- Body of a 0.37 kW, 400 V motor. Datum: the middle of its 115 mm length.
- Stator core: steel, 106.1 mm across, 70 mm long, centred, inserted from the rear. Torque 2.58 Nm, about 6 Nm at peak; it must not slip when 90 K hotter. It has a 4 mm pin hole, 3 mm deep, on top, 20.5 mm toward the drive end.
- End shields: 105.96 mm registers, 4 mm long, at both ends. Four M5 screws each, 62 mm from the axis.
- Terminal box on top: 64 mm square seat, 67 mm above the axis, centred 20.5 mm toward the drive end, four M4 on a 52 mm square. An earth screw must be reachable inside. The box's floor has two holes, 21 mm from its centre toward the drive end: 12 mm across for the earth screw's boss, 14.5 mm to the left seen from the rear, and 15 mm across for the leads, as far to the right.
- Six leads rise from the winding head, 37 to 56 mm toward the drive end.
- Fan cowl: 138.5 mm inside, over the last 11 mm at the rear.
- Rating plate: 71 x 37 mm, on the left flank seen from the rear, two M3 screws 61 mm apart along the axis.
- About 200 W of heat; air blows from the rear.
- IP55, hosed down. 6,000 yearly.

The frame has to carry 200 W from the core to the air, so it grips the core directly. The 106 mm bore shrinks on with 0.1 mm of interference and stops the core at a shoulder. The same bore takes the rear shield, which keeps both on one axis.

Aluminium outgrows steel by 106 x 11e-6 x 90 = 0.10 mm, so the hot frame can lose its grip. A hole for a 4 mm pin runs through the wall to the core, under the terminal box where water cannot reach it.

A380 is die cast with four slides. The 2.5 mm fins are parallel within each quarter, so each slide draws straight off them. They run lengthwise with the air and end at 67.5 mm radius, inside the cowl. The wall is 4 mm.

Square nuts drop into 8.8 mm pockets for the shield screws and cannot turn. A 13 mm window over the winding head lets the leads up, beside a tapped earth boss. Both flanks have pads with M5 threads.

The model, in build123d:

```python
"""Motor frame, from the middle of its length: z runs along the motor's axis to the rear, y points up."""

from collections import namedtuple
from math import copysign, cos, radians, sin, sqrt, tan
from build123d import *

DRAFT, DEEP_DRAFT, POCKET_DRAFT, FACE_DRAFT = 1.5, 1, 3, 0.6
STOCK, EDGE, WALL, THIN_WALL = 0.6, 0.5, 4.5, 3.5
PITCH = {3: 0.5, 4: 0.7, 5: 0.8, 6: 1, 8: 1.25, 10: 1, 20: 1.5}
CORE = {3: 2.5, 4: 3.3, 5: 4.2, 6: 5, 8: 6.8, 10: 9, 20: 18.5}
CLEAR = {3: 3.4, 4: 4.5, 5: 5.5, 6: 6.6, 8: 9}
Ring = namedtuple("Ring", "bore d w")
STATOR_PIN = Ring(2.4, 4, 16)
B5_D = 160
BODY_D = 114
LUG_W = 15
TIE_R = 62
SHIELD_SPIGOT = 4
FRAME_HALF, FIN_R, FIN_OFFSETS, FIN_W, FIN_LENGTH, FIN_CORNER = 57.5, 67.5, (11, 20, 29, 38), 2.5, 102, 6
CLAW_R, CLAW_START, CLAW_END, NUT_SEAT, NUT_ROOM_W, NUT_ROOM_LENGTH = 67, 41, 55.5, 50, 8.8, 5.6
MOUNT_X, MOUNT_Y, MOUNT_Z, MOUNT_W, MOUNT_TOP, MOUNT_THREAD = 58, 41, 24, 20.5, 47, 9
HOLLOW_X, HOLLOW_LENGTH, HOLLOW_W, HOLLOW_PITCH, HOLLOW_FLOOR = 47.5, 15, 4.5, 12.5, 31.5  # the pads are cored out
PLATE_HOLES = 61
PLATE_BOSS_D = 8
STAND_W, STAND_Z, STAND_TOP, STAND_CORNER, BOX_SCREWS = 64, -20.5, 67, 5, 52
LEAD_HOLE_W, LEAD_HOLE_CORNER, LEAD_HOLE_X, LEAD_HOLE_Z, EARTH_TOP, PIN_DEPTH = 13, 3.5, 14.5, -41.5, 72, 3
STATOR_D = 106
STATOR_BORE = 65
STACK = 70
BOX_WALL = 3
BOSS_D = 9
M4_THREAD = 9
PLATE_R = sqrt(FIN_R**2 - FIN_OFFSETS[0] ** 2)
DOWN = (Align.CENTER, Align.CENTER, Align.MAX)
FLIP = Rot(Y=180)
SIDES = [Rot(Z=90 * k) * Rot(X=-90) for k in range(4)]  # z outward: top, -x flank, bottom, +x flank


def polar(d, angles):
    return [(d / 2 * cos(radians(a)), d / 2 * sin(radians(a))) for a in angles]


def circle_of(d, count, start=0):
    return polar(d, [start + 360 * k / count for k in range(count)])


def square_of(side):
    return circle_of(side * sqrt(2), 4, 45)


def at(points, z=0):
    return [Pos(x, y, z) for x, y in points]


MOUNT_HOLES = [(x, y) for x in (-MOUNT_Y, MOUNT_Y) for y in (-MOUNT_Z, MOUNT_Z)]
PLATE_SCREWS = [(0, -PLATE_HOLES / 2), (0, PLATE_HOLES / 2)]


def seat(d, mouth, floor):
    """Outline of a chamfered bore."""
    return [(d + 2 * EDGE, mouth), (d, mouth + copysign(EDGE, floor - mouth)), (d, floor)]


def lean(depth, draft=FACE_DRAFT):
    """How far a drafted face falls away at this depth from the die's parting."""
    return abs(depth) * tan(radians(draft))


STATOR_SEAT = seat(STATOR_D, FRAME_HALF, -STACK / 2)
SHIELD_SEAT = seat(STATOR_D, -FRAME_HALF, SHIELD_SPIGOT + EDGE - FRAME_HALF)


def revolved(outline, mode=Mode.ADD):
    """Revolves (diameter, z) or (diameter, z, corner radius) points about z."""
    with BuildPart() as body:
        with BuildSketch(Plane.XZ) as section:
            Polygon(*[(p[0] / 2, p[1]) for p in outline], align=None)
            for d, z, radius in (p for p in outline if len(p) == 3):
                fillet(section.vertices().sort_by_distance((d / 2, z, 0))[0], radius)
        revolve(axis=Axis.Z)
    add(body.part, mode=mode)


def turned(outline, mode=Mode.ADD):
    """All that lies between an outline and the axis."""
    revolved([(0, outline[0][1]), *outline, (0, outline[-1][1])], mode)


def bored(outline):
    turned(outline, Mode.SUBTRACT)


def drafted(sketch, start, end, mode=Mode.ADD, draft=DRAFT):
    """Extrudes a sketch from z = start to z = end, narrowing by the draft."""
    with BuildPart() as prisms:
        for face in sketch.faces():
            prism = Solid.extrude(face, (0, 0, end - start))
            walls = [f for f in prism.faces() if abs(f.normal_at().Z) < 0.5]
            add(prism.draft(walls, Plane.XY, copysign(draft, end - start)))
    add(Pos(Z=start) * prisms.part, mode=mode)


def boss(d, start, end, mode=Mode.ADD, draft=DRAFT, radius=None):
    """A round boss, d across at z = start, narrowing to a rounded or square end."""
    small = d - 2 * lean(end - start, draft)
    turned([(d, start), (small, end, radius) if radius else (small, end)], mode)


def cored(d, start, end, draft=DRAFT, radius=None):
    boss(d, start, end, Mode.SUBTRACT, draft, radius)


def pilot(d, start, end):
    """The cored lead of a hole that is drilled to d."""
    cored(d - STOCK, start, end)


def rect(w, h, radius=0):
    with BuildSketch() as sketch:
        RectangleRounded(w, h, radius) if radius else Rectangle(w, h)
    return sketch.sketch


def drilled(d, depth):
    Cylinder(d / 2, depth, align=DOWN, mode=Mode.SUBTRACT)


def drill_depth(m, thread):
    return thread + 3 * PITCH[m]


def tapped(m, thread):
    drilled(m, thread)
    drilled(CORE[m], drill_depth(m, thread))


STAND_PLACE = SIDES[0] * Pos(Y=-STAND_Z)
EARTH_PLACE = SIDES[0] * Pos(-LEAD_HOLE_X, -LEAD_HOLE_Z, EARTH_TOP)
PIN_PLACE = STAND_PLACE * Pos(Z=STATOR_D / 2)
CLAWS = [end * side for end in (Pos(), FLIP) for side in SIDES]
TIES = [claw * Pos(0, CLAW_END, TIE_R) * SIDES[0] for claw in CLAWS]


def motor_frame_casting():
    end, root = FRAME_HALF + STOCK, STATOR_D / 2
    with BuildPart() as casting:
        for aside in FIN_OFFSETS:
            with Locations(SIDES), GridLocations(2 * aside, 0, 2, 1):
                drafted(rect(FIN_W, FIN_LENGTH), sqrt(root**2 - aside**2), sqrt(FIN_R**2 - aside**2))
        turned([(2 * FIN_R + 2, way * (FIN_LENGTH + EDGE) / 2, FIN_CORNER) for way in (-1, 1)], Mode.INTERSECT)
        with Locations(STAND_PLACE):
            drafted(rect(STAND_W + 1, STAND_W + 1, STAND_CORNER), MOUNT_Y, STAND_TOP, draft=DEEP_DRAFT)
            drafted(rect(STAND_W - 2 * BOX_WALL, STAND_W - 2 * BOX_WALL, 2), STAND_TOP, STATOR_BORE / 2, Mode.SUBTRACT)
            with Locations(square_of(BOX_SCREWS)):
                boss(BOSS_D - EDGE, MOUNT_Y, STAND_TOP, draft=DEEP_DRAFT)
        with Locations(CLAWS), Locations((0, (CLAW_START + CLAW_END) / 2)):
            drafted(rect(LUG_W - 1, CLAW_END - CLAW_START, 1.5), root, CLAW_R)
        # The nut pocket under the terminal box is walled in, so that its screw hole lets no water past the gasket.
        with Locations(SIDES[0] * Pos(Y=CLAW_START)):
            drafted(rect(LUG_W - 1, LUG_W + 2 * THIN_WALL, 1.5), root, STAND_TOP)
        with Locations(EARTH_PLACE):
            boss(BOSS_D, root - EARTH_TOP, 0, draft=DEEP_DRAFT)
        with Locations(CLAWS):
            with Locations((0, NUT_SEAT - NUT_ROOM_LENGTH / 2)):
                drafted(rect(NUT_ROOM_W, NUT_ROOM_LENGTH), CLAW_R, root, Mode.SUBTRACT, DEEP_DRAFT)
            with Locations((0, CLAW_START)):
                drafted(rect(CLEAR[5], LUG_W - 1), CLAW_R, root, Mode.SUBTRACT)
        with Locations(SIDES[1::2]), GridLocations(MOUNT_TOP + FIN_OFFSETS[2], 2 * MOUNT_Z, 2, 2):
            drafted(rect(MOUNT_TOP - FIN_OFFSETS[2] + 1, MOUNT_W + 1, 1), FIN_OFFSETS[3], MOUNT_X, draft=DEEP_DRAFT)
        with Locations(SIDES[1::2]), Locations(MOUNT_HOLES):
            pilot(CORE[5], MOUNT_X, MOUNT_X - MOUNT_THREAD - 1)
        with Locations(SIDES[::2]), GridLocations(2 * HOLLOW_X, 2 * MOUNT_Z, 2, 2), GridLocations(0, HOLLOW_PITCH, 1, 2):
            drafted(rect(HOLLOW_LENGTH, HOLLOW_W, 1), MOUNT_TOP + 1, HOLLOW_FLOOR, Mode.SUBTRACT)
        with Locations(SIDES[1]), Locations(PLATE_SCREWS):
            boss(PLATE_BOSS_D, root, PLATE_R)
        Cylinder(BODY_D / 2, 2 * end)
        with Locations(Pos(), FLIP):
            cored(STATOR_D - STOCK, end, 0, DEEP_DRAFT)
        with Locations(SIDES[0] * Pos(LEAD_HOLE_X, -LEAD_HOLE_Z)):
            drafted(rect(LEAD_HOLE_W, LEAD_HOLE_W, LEAD_HOLE_CORNER), BODY_D / 2, MOUNT_TOP, Mode.SUBTRACT, POCKET_DRAFT)
    return casting.part


with BuildPart() as frame:
    add(motor_frame_casting())
    Box(B5_D, B5_D, 2 * FRAME_HALF, mode=Mode.INTERSECT)
    bored(STATOR_SEAT)
    bored(SHIELD_SEAT)
    with Locations(PIN_PLACE * Pos(Z=WALL)):
        drilled(STATOR_PIN.d, WALL + PIN_DEPTH)
    with Locations(TIES):
        drilled(CLEAR[5], CLAW_END - CLAW_START)
    with Locations(SIDES[1::2]), Locations(at(MOUNT_HOLES, MOUNT_X)):
        tapped(5, MOUNT_THREAD)
    with Locations(SIDES[1]), Locations(at(PLATE_SCREWS, PLATE_R)):
        tapped(3, PLATE_BOSS_D - 1)
    with Locations(STAND_PLACE), Locations(at(square_of(BOX_SCREWS), STAND_TOP)):
        tapped(4, M4_THREAD + 1)
    with Locations(EARTH_PLACE):
        tapped(4, M4_THREAD)

result = frame.part
```
